A camera drone carries its battery on this upper deck. It rests on eight uprights, measured from the middle of the four motor axes with the nose toward −y: 5 mm posts at (±10, ±25) and 3.5 mm pillars at (±12.2, −40) and (±10, 75), each tapped M2. The battery, up to 110 g, lies on a 2 mm rubber pad stuck on top and is held by a 15 mm strap that runs round the deck at its middle; a hard landing makes it push with 18 N. Screw heads at the posts are 3.8 mm wide and 1 mm high and must stay below the pad's surface. Those at the rear pillars, behind the pad, are 3.5 mm wide and 1.3 mm high. At the two front pillars a camera base lies on the deck and takes the screw heads. The propeller discs, 50.8 mm in radius, turn about (±70.5, ±56). Every gram counts. Yearly need: 2,000.

The battery is strapped over the middle, so the four posts take nearly all of its 18 N. Even as a point load midway along their 50 mm span, it bends the deck by only 18 × 50 / 4 = 225 N·mm. The windows leave 19.4 mm of width there, and in a 2 mm sheet the stress is 6 × 225 / (19.4 × 2²) = 17 MPa, against about 100 MPa that phenolic laminate bears in bending. So a light sheet is enough: 2 mm phenolic laminate, drilled and routed. Windows along its length leave a pattern of ribs between the uprights and take out mass.

The sides draw in to 25.4 mm at the middle. The 15 mm strap lies in that waist, and the wider plate fore and aft keeps it from wandering. Both faces have a 0.25 mm chamfer all round, so that the strap does not run over a sharp edge.

At the posts and rear pillars the holes are counterbored 4 mm wide and 0.6 mm deep. At the posts a 1 mm head then stands 0.4 mm proud, well under the pad's 2 mm; at the rear pillars, where there is no pad, a 1.3 mm head stands 0.7 mm proud. Beneath each head 1.4 mm of laminate stays. The two front holes are plain 2.2 mm, since their heads bear on the camera base.

The model, in build123d:

```python
"""Top plate."""

from build123d import *

PLATE_T = 2
EDGE = 0.25  # chamfer on the plates
M2_HOLE = 2.2
M3_HOLE = 3.2


def pair(x, y):
    return [(x, y), (-x, y)]


def four(x, y):
    return pair(x, -y) + pair(x, y)


def both_sides(half):
    """A +x half that runs from front to rear, and its mirror image."""
    return half + [(-x, y, r) for x, y, r in reversed(half) if x]


POST = (10, 25)
NOSE_PILLAR, TAIL_PILLAR = (12.2, -40), (10, 75)
SINK_D, SINK = 4, 0.6  # width and depth of the screw heads' seats in the top face
TOP_SCREWS = four(*POST) + pair(*TAIL_PILLAR)
FLANK = [(14, -22.6, 4), (17, -18, 4), (12.7, -8, 22), (12.7, 8, 26), (18.2, 21.6, 3.5), (13.9, 27.8, 4), (15, 34.5, 8), (11.6, 47.5, 30)]
TOP_PLATE = both_sides([(0, -39, 6), (9.5, -43, 2), (15, -43, 0.8), (15, -38.5, 4), (12.4, -30.5, 8), *FLANK, (10.2, 61, 40), (13.1, 77.4, 2.6), (8.3, 78.2, 2.3), (6.4, 73, 2), (0, 69.6, 1.5)])
SPOKE_WINDOW = [(1.2, 3.7, 0.8), (10, 12.6, 0.8), (6, 15.7, 10), (1.2, 16.2, 0.8)]
SIDE_WINDOW = [(7.9, -7, 0.55), (7.9, 7, 0.55), (4.9, 2.9, 2), (4.9, -2.9, 2)]
WHEEL_WINDOWS = [[(sx * x, sy * y, r) for x, y, r in SPOKE_WINDOW] for sx, sy in four(1, 1)] + [[(sx * x, y, r) for x, y, r in SIDE_WINDOW] for sx in (1, -1)]
WHEEL_RIM = [(0, 21.5, 20), (11, 15.6, 0.8), (11.4, 19.9, 0.8)]
FRONT_WINDOW = [(1.1, -18.7, 0.8), (6.5, -18, 12), (11, -15.6, 0.8), (11.4, -19.9, 0.8), (5.6, -20.4, 3.8), (5.6, -27, 4), (8, -30.2, 0.8), (1.1, -28.2, 0.8)]
STRAP_WINDOW = both_sides([*WHEEL_RIM, (5.2, 20.2, 4.4), (5.2, 26.5, 3), (7.4, 29.3, 0.55), (0, 30.3, 20)])
LONG_WINDOW = [(1.1, 32.3, 0.8), (8.8, 31, 0.8), (10.3, 33.8, 1.5), (7.6, 45, 30), (6.2, 54, 0.8), (1.1, 56.6, 0.8)]
CHEVRON_WINDOW = both_sides([(0, 60.2, 1.5), (5.8, 57, 0.8), (6.2, 69.6, 0.8), (0, 65.8, 1.5)])


def at(points, z, turn=(0, 0, 0)):
    return [Location((x, y, z), turn) for x, y in points]


def outline(corners, plane=Plane.XY):
    """A face with straight sides and rounded corners."""
    with BuildSketch(plane) as face:
        with BuildLine():
            FilletPolyline([c[:2] for c in corners], radius=[c[2] for c in corners], close=True)
        make_face()
    return face.sketch


def flipped(corners):
    return [(-x, y, r) for x, y, r in corners]


def rim(part, end):
    """The edges of a plate's top (-1) or bottom (0) face, without those of its screw holes."""
    face = part.faces().sort_by(Axis.Z)[end]
    return [e for e in face.edges() if not (e.is_closed and e.radius < M3_HOLE / 2 + 0.1)]


windows = [*WHEEL_WINDOWS, FRONT_WINDOW, flipped(FRONT_WINDOW), STRAP_WINDOW, LONG_WINDOW, flipped(LONG_WINDOW), CHEVRON_WINDOW]
with BuildPart() as plate:
    with BuildSketch():
        add(outline(TOP_PLATE))
        for window in windows:
            add(outline(window), mode=Mode.SUBTRACT)
    extrude(amount=PLATE_T)
    chamfer(rim(plate, 0) + rim(plate, -1), EDGE)
    with Locations(*pair(*NOSE_PILLAR)):
        Hole(M2_HOLE / 2)
    with Locations(*at(TOP_SCREWS, PLATE_T)):
        CounterBoreHole(M2_HOLE / 2, SINK_D / 2, SINK)

result = plate.part
```
